Design the box that holds an unmanned aircraft's packed parachute, 1 litre, under a sprung hatch. Its inside must not snag cloth. x from the centreline, y aft from the nose, z up from the leading edge's plane, in mm.

- Bulkhead faces at y 464 and 626.9. Opening in the upper skin: x ±74, y 470 to 622, with a tongue ahead of it to y 452, 72 wide at its root and 48 at its tip.
- Under the tongue two 4 mm shackles stand on the front bulkhead at x ±16. They reach aft to y 470 and up to z 72. The parachute's bridle runs from them into the box.
- A throwing spring, 27 across, stands at x 0, y 543.5, z -11 and presses with 34 N for months. Its plate rises 65, guided by two 6 mm pegs at y 470.8 and 616.2.
- Hatch hinge: a 4 mm rod from (-92, 484, 48) to (-92, 604, 29). The hatch stops at 130°.
- Latch servo, 23 x 12, with its output upright at (78, 545).
- A speed controller, 32 x 70 x 14, hangs below. A lower hatch reaches up to z -35 under the spring.
- Air must follow the plate as it rises.

40 a year.

Everything that could catch cloth has to lie outside the box, which makes an awkward shape. Powder printing in PA12 gives it in one piece, with no supports to clean out of the guides.

The room is 128 x 137 mm with 8 mm corners and 1 mm walls. Outside stand the peg guides, the cheeks for the hinge rod, the hatch's stops, two arms for the servo and two saddles for the controller. A 1.4 mm rim is bonded under the upper skin, and two feet to the bulkhead ahead of it.

The spring's steady load decides the floor, because nylon creeps. I keep it under 12 MPa. Two ribs 1.6 mm thick span 139 mm and are 19 mm deep at the middle, floor included. The moment is 34 x 139 / 4 = 1,180 N mm, which gives 6 MPa. The ribs taper toward the walls and stay under the limit there. The front saddle is widened to lead the spring's load out to them.

Three vents in the floor let air in behind the plate.

The part in CadQuery (millimetres):

```python
"""Parachute tub. A smooth box for the pack; the hatch's hinge, spring and latch and the ejector's guides all lie outside its wall."""

import math
import cadquery as cq

bond = 0.18
glue_line, land = 0.19, 0.4  # between the skins; the upper one's edges are faced flat by so much
printed_seat = 0.15  # a side, round a rod that is bonded into a printed piece
seam_x = 700  # where the winglets join
root_edge, kink_x, edge_sweep = 775, 147, 19.5  # trailing edge
camber, reflex = 0.14, 0.8  # reflexed mean line
washout, washout_x, washout_chord = 10, 350, 200  # the trailing edge rises toward the tip
stations = ((0, 0, 68, 61, -0.4), (36, 16, 66, 60, -0.4), (63, 45, 62, 57, -0.35), (90, 85, 56, 52, -0.25), (132, 158, 44, 41, 0), (168, 223, 35, 32, 0.2),
            (192, 260, 31, 28, 0.3), (220, 291, 28, 25, 0.4), (257, 325, 26, 23, 0.45), (330, 390, 24, 21, 0.45), (500, 540, 19, 17, 0.45), (700, 719, 14, 12, 0.45))
spine = ((250, 36, 136, 2.0, 30), (380, 70, 140, 2.0, 32), (480, 77, 104, 2.2, 36), (580, 78, 72, 2.5, 40), (680, 77, 52, 2.9, 36), (775, 75, 41, 3.2, 28))
overrun = 6  # skin that is trimmed off behind the trailing edge
ply = 3
thick_ply = 4
middle_y = 462
rear_y = 628.4
elevon_x = 315
seam = 0.4
flange = 8
flange_t = 1.4
bay_half = 74
bay_back = 622
bay_tongue = (24, 36, 452)
room_half, room_front, room_back, room_r = 64, 475, 612, 8  # 1 litre under the hatch's ribs, for a canopy packed by hand
tub_floor, tub_wall, tub_vents, middle_vent = -11, 1, (27, 56, 482, 605), (-19, 19, 482, 520)
floor_rib_x, floor_rib_depth, floor_rib_end, saddle_width = 23, 18, 2, 10
ejector_stroke = 65
guide_d = 6
guide_length = 16
guide_play = 0.4
guide_web = 2.2
stop_screw_x = 5.8
ejector_wire = 1.6
ejector_outer = 27
hatch_axis = ((-92, 484, 48), (-92, 604, 29))
hatch_rod_d = 4
hatch_throw = 130
hatch_rib = (1.2, 12)
neck_at = (12, 110)
neck_width = 16
neck_turn = 125
hatch_lug_r = 4.2
cheek_t = 3
peg_at, peg_d, peg_length = 20, 4, 7
spring_wire = 1.4
spring_r = 3.5
spring_pitch = 1.5
spring_turns = 32
spring_leg = 23
latch_at = (78, 545, 19)
hook_reach = 11
hook_z = 29.6
hook_t = 5.5
keeper_t, keeper_bar, keeper_window = 4.5, 5, (-5, 13)  # the window: from the latch's axis
anchor_x = 16
tub_feet = ((30, 12), (-30, 12))
small_servo = (23, 12, 22.5)
small_servo_axis = 6
small_servo_holes = 28
ear_t = 2
tie_width = 3.6
controller_size = (32, 70, 14)
controller_ties = (547, 583)
saddle_t = 2
edge_slope = math.tan(math.radians(edge_sweep))
controller_top = tub_floor - tub_wall - 2 * saddle_t
hands = (1, -1)


def fair(rows, column, both=False):
    """A batten through one column of a table; both: mirrored about the centreline."""
    points = [(r[0], r[column]) for r in rows]
    xs, ys = zip(*([(-x, y) for x, y in points[:0:-1]] if both else []), *points)
    steps = [b - a for a, b in zip(xs, xs[1:])]
    rates = [(b - a) / h for a, b, h in zip(ys, ys[1:], steps)]
    carry, bend = [0] * len(xs), [0] * len(xs)
    for i in range(1, len(steps)):
        pivot = 2 * (steps[i - 1] + steps[i]) - steps[i - 1] * carry[i - 1]
        carry[i], bend[i] = steps[i] / pivot, (6 * (rates[i] - rates[i - 1]) - steps[i - 1] * bend[i - 1]) / pivot
    for i in range(len(steps) - 1, 0, -1):
        bend[i] -= carry[i] * bend[i + 1]

    def batten(x):
        i = min(max(sum(k <= x for k in xs) - 1, 0), len(steps) - 1)
        a, b, h = x - xs[i], xs[i + 1] - x, steps[i]
        return (bend[i] * b**3 + bend[i + 1] * a**3) / (6 * h) + (ys[i] / h - bend[i] * h / 6) * b + (ys[i + 1] / h - bend[i + 1] * h / 6) * a
    return batten


leading, depth, thinning_at = (fair(stations, k, True) for k in (1, 2, 4))
spine_battens = [fair(spine, k) for k in (1, 2, 3, 4)]


def blend(a, b, width):
    """The greater of two heights, with a fillet where they cross."""
    return max(a, b) + max(1 - abs(a - b) / width, 0) ** 3 * width / 6


def spaced(first, last, count):
    return [first + (last - first) * k / count for k in range(count + 1)]


def trailing(x):
    return root_edge + blend(abs(x) - kink_x, 0, 30) * edge_slope


def mean(x, share):
    chord = trailing(x) - leading(x)
    twist = washout * blend(abs(x) - washout_x, 0, washout_x - elevon_x) / (seam_x - washout_x)
    return twist * max(1 - chord * (1 - share) / washout_chord, 0) ** 2 + camber * chord * share * (1 - share) * (reflex - share)


def thickness(x, share):
    thinning = thinning_at(x)
    curve = lambda t: math.sqrt(t) * (1 - t) * (1 - thinning * t)
    sunk = land * (2 * share - 1) ** 6
    return glue_line / 2 - sunk + depth(x) * curve(share) / curve(1 / 3 - thinning / 8)


def mould(x, y):
    """Height of the inside of the upper skin."""
    share = max((y - leading(x)) / (trailing(x) - leading(x)), 0)
    z = mean(x, share) + thickness(x, share)
    if y > spine[0][0]:
        top, half, fullness, width = (batten(y) for batten in spine_battens)
        z = blend(z, top * (1 - (abs(x) / half) ** fullness), width)
    return z


def level(x, y, out):
    """Height of the surface that lies so far outside the inside of the skin."""
    z = mould(x, y)
    return z + out * math.hypot(1, (mould(x + 0.01, y) - z) * 100, (mould(x, y + 0.01) - z) * 100)


def skin_line(x, out, front, back, count=12):
    """Points of that surface at x, from front to back."""
    def spot(at, u):
        y = leading(at) + u * u * (trailing(at) + overrun - leading(at))
        return cq.Vector(at, y, mould(at, y))

    root = lambda y: math.sqrt(max(y - leading(x), 3) / (trailing(x) + overrun - leading(x)))
    points = []
    for u in spaced(root(front), root(back), count):
        at = x
        for _ in range(4):
            point = spot(at, u)
            normal = (spot(at + 0.01, u) - point).cross(spot(at, u + 1e-5) - point).normalized()
            at = x - out * normal.x
        points.append(cq.Vector(x, point.y + out * normal.y, point.z + out * normal.z))
    return points


def spline(points):
    return cq.Edge.makeSpline(points, parameters=spaced(0, 1, len(points) - 1))


def between(a, b):
    """The outline between two rows of points; a row of two is straight."""
    edges = [spline(row) if len(row) > 2 else cq.Edge.makeLine(*row) for row in (a, b)]
    return cq.Wire.assembleEdges([edges[0], cq.Edge.makeLine(a[-1], b[-1]), edges[1], cq.Edge.makeLine(b[0], a[0])])


def block(x0, x1, y0, y1, z0, z1, r=0, plane="XY"):
    body = (
        cq.Workplane(plane)
        .workplane(offset=z0)
        .moveTo((x0 + x1) / 2, (y0 + y1) / 2)
        .rect(abs(x1 - x0), abs(y1 - y0))
        .extrude(z1 - z0)
    )
    return body.edges("|Z").fillet(r) if r else body


def layer(x0, x1, y0, y1, r, outer, inner=None, floor=None, step=4):
    """What lies inside a plan outline between two surfaces of the airframe, or between one and the height floor."""
    sections = []
    for x in spaced(x0 - 4, x1 + 4, round((x1 - x0 + 8) / step)):
        a = skin_line(x, outer, y0 - 4, y1 + 4)
        b = skin_line(x, inner, y0 - 4, y1 + 4) if floor is None else [cq.Vector(x, p.y, floor) for p in (a[0], a[-1])]
        sections.append(between(a, b))
    return cq.Workplane(obj=cq.Solid.makeLoft(sections)).intersect(block(x0, x1, y0, y1, -120, 120, r))


hatch_way = (cq.Vector(*hatch_axis[1]) - cq.Vector(*hatch_axis[0])).normalized()
hatch_frame = cq.Plane(origin=hatch_axis[0], xDir=(1, 0, 0), normal=hatch_way)  # X inboard, Y down

room_y = (room_front + room_back) / 2
guide_top = tub_floor + guide_length + ejector_stroke
guide_r = guide_d / 2 + guide_play
guide_ys = (room_front - guide_r - 0.8, room_back + guide_r + 0.8)
guides = [(0, at) for at in guide_ys]
stop_screws = [(stop_screw_x, at + out * 0.4) for at, out in zip(guide_ys, (-1, 1))]
rod_start = neck_at[0] - neck_width / 2 - seam - cheek_t
hatch_rod_length = round(neck_at[1] + neck_width / 2 + seam + cheek_t - rod_start) + 4
spring_offset = spring_r + spring_wire / 2  # from the axis to the outside of a leg
spring_turn = neck_turn + math.degrees(math.asin((spring_offset + peg_d / 2) / peg_at))  # the leg that lies on the peg
spring_sweep = 360 * spring_turns + spring_turn + 180
spring_length = spring_pitch * spring_sweep / 360
spring_at = neck_at[1] - neck_width / 2 - 2.5 - spring_length
keeper_x = latch_at[0] - hook_reach - 0.5
keeper_front, keeper_back, keeper_low = latch_at[1] + keeper_window[0] - 4, latch_at[1] + keeper_window[1] + 4, hook_z - 0.3 - keeper_bar


def room(z0, z1, grow=0):
    return block(-room_half - grow, room_half + grow, room_front - grow, room_back + grow, z0, z1, room_r + grow)


lap = layer(-bay_half - flange, bay_half + flange, middle_y + thick_ply / 2 + 0.3, rear_y - ply / 2 - 0.3, 6, -bond, -bond - flange_t)
under = layer(-104, 104, middle_y, rear_y, 0, -bond - 0.6, floor=tub_floor - 20)
x, y, z = latch_at
case_front, case_back = y - small_servo_axis - 0.25, y - small_servo_axis + small_servo[0] + 0.25
ear_places = [(x, y - small_servo_axis + small_servo[0] / 2 + k * small_servo_holes / 2) for k in (-1, 1)]
bottom, wall_x = tub_floor - tub_wall, -hatch_axis[0][0] - room_half  # wall_x: from the hatch's axis
peg_stop = peg_at * math.sin(math.radians(neck_turn - hatch_throw)) - peg_d / 2
rib_front, rib_back, saddle_cheek = room_front - tub_wall, room_back + tub_wall, (saddle_width - tie_width - 1) / 2

tub = room(bottom, bottom + 100, tub_wall)
tub = tub.union(cq.Workplane("XY", origin=(0, 0, bottom)).pushPoints(guides).circle(guide_r + 1.2).extrude(guide_top - bottom))
tub = tub.union(cq.Workplane("XY", origin=(0, 0, guide_top)).pushPoints(stop_screws).circle(3.4).extrude(-10))
for along in (rod_start, spring_at - spring_wire - cheek_t, neck_at[1] + neck_width / 2 + seam):  # cheeks for the rod
    tub = tub.union(
        cq.Workplane(hatch_frame)
        .workplane(offset=along)
        .circle(hatch_lug_r)
        .extrude(cheek_t)
        .polyline([(0, -20), (wall_x, -20), (wall_x, 14), (0, hatch_lug_r)])
        .close()
        .extrude(cheek_t)
    )
for along, out in zip(neck_at, (-1, 1)):  # stops the open hatch
    start = along - out * (neck_width / 2 + seam)
    tub = tub.union(block(peg_at - 4, wall_x, -20, peg_stop, start, start - out * peg_length, plane=hatch_frame))
tub = tub.union(  # seat of the spring's leg
    cq.Workplane(hatch_frame)
    .workplane(offset=spring_at)
    .polyline([(spring_leg - 7, spring_offset), (wall_x, spring_offset), (wall_x, spring_offset + 10), (spring_leg - 7, spring_offset + 2)])
    .close()
    .extrude(4, both=True)
)
pad_z = hook_z + hook_t + 0.2
tub = tub.union(block(keeper_x + keeper_t + 1, x - 3, keeper_front, keeper_back, pad_z, pad_z + 20))  # a loaded hook bears on this pad, not on the servo
tub = tub.intersect(under).union(lap)

tub = tub.union(
    cq.Workplane("XZ", origin=(0, middle_y + thick_ply / 2, 0)).pushPoints(tub_feet).circle(4).extrude(middle_y - room_front)
)
for front in (case_front - 8, case_back):  # the servo is screwed up against two arms
    tub = tub.union(
        cq.Workplane("XZ", origin=(0, front, 0))
        .polyline([(room_half, z - 10), (x - 7, z + ear_t), (x + 5, z + ear_t), (x + 5, z + ear_t + 7), (room_half, z + ear_t + 7)])
        .close()
        .extrude(-8)
    )
for at in controller_ties:  # saddles for the speed controller
    half, slot = controller_size[0] / 2, (tie_width + 1) / 2
    saddle = block(-half, half, at - saddle_width / 2, at + saddle_width / 2, controller_top, bottom)
    tub = tub.union(saddle.cut(block(-half, half, at - slot, at + slot, controller_top + saddle_t, bottom)))
for hand in hands:  # ribs under the ejector's spring
    tub = tub.union(
        cq.Workplane("YZ", origin=(hand * floor_rib_x, 0, 0))
        .polyline([(rib_front, bottom), (rib_front, bottom - floor_rib_end), (room_y, bottom - floor_rib_depth), (rib_back, bottom - floor_rib_end), (rib_back, bottom)])
        .close()
        .extrude(0.8, both=True)
    )
for hand in hands:  # the front saddle's cheeks carry the spring's seat out to the ribs
    at = controller_ties[0] + hand * (saddle_width - saddle_cheek) / 2
    tub = tub.union(block(-floor_rib_x, floor_rib_x, at - saddle_cheek / 2, at + saddle_cheek / 2, controller_top, bottom))

tub = tub.cut(room(tub_floor, tub_floor + 110))
for hand in hands:  # air follows the ejector through these
    tub = tub.cut(block(hand * tub_vents[0], hand * tub_vents[1], *tub_vents[2:], bottom, tub_floor, 8))
tub = tub.cut(block(*middle_vent, bottom, tub_floor, 8))
tub = tub.union(  # spigot for the spring
    cq.Workplane("XY", origin=(0, room_y, tub_floor))
    .circle(ejector_outer / 2 - ejector_wire - 0.5)
    .circle(ejector_outer / 2 - ejector_wire - 1.7)
    .extrude(4)
)
web = guide_web / 2 + guide_play
tub = tub.cut(block(-web, web, guide_ys[0], room_front + 1, tub_floor, tub_floor + 110))
tub = tub.cut(block(-web, web, room_back - 1, guide_ys[1], tub_floor, tub_floor + 110))
tub = tub.cut(cq.Workplane("XY", origin=(0, 0, tub_floor)).pushPoints(guides).circle(guide_r).extrude(110))
# room for the stop screws, and for the shackles under the tongue
tub = tub.cut(block(-bay_tongue[0], bay_tongue[0], middle_y, room_front + 1, guide_top, guide_top + 20))
tub = tub.cut(block(-5, stop_screw_x + 5, room_back - 1, bay_back - 0.4, guide_top, guide_top + 20))
for hand in hands:  # for the bridle
    tub = tub.cut(cq.Workplane("XY", origin=(hand * anchor_x, room_front, guide_top)).box(10, 4, 18))
tub = tub.cut(cq.Workplane("XY", origin=(0, 0, guide_top)).pushPoints(stop_screws).circle(0.8).extrude(-8))
for along in neck_at:
    tub = tub.cut(block(0, wall_x + 2, -30, -2, along - neck_width / 2 - seam, along + neck_width / 2 + seam, plane=hatch_frame))
tub = tub.cut(
    cq.Workplane(hatch_frame).workplane(offset=rod_start - 1).circle(hatch_rod_d / 2 + printed_seat).extrude(hatch_rod_length)
)
# the keeper leaves a little aft of straight up
tub = tub.cut(block(room_half + tub_wall, keeper_x + keeper_t + 1, keeper_front - 1, keeper_back + 5, keeper_low - 0.7, keeper_low - 0.7 + 40))
tub = tub.cut(  # for the keeper's rib
    cq.Workplane("XY", origin=(room_half, y, level(room_half, y, -hatch_rib[1] - 2))).box(6, 9, 20, centered=(True, True, False))
)
tub = tub.cut(cq.Workplane("XY", origin=(0, 0, z + ear_t + 7)).pushPoints(ear_places).circle(0.8).extrude(-7))

result = tub
```
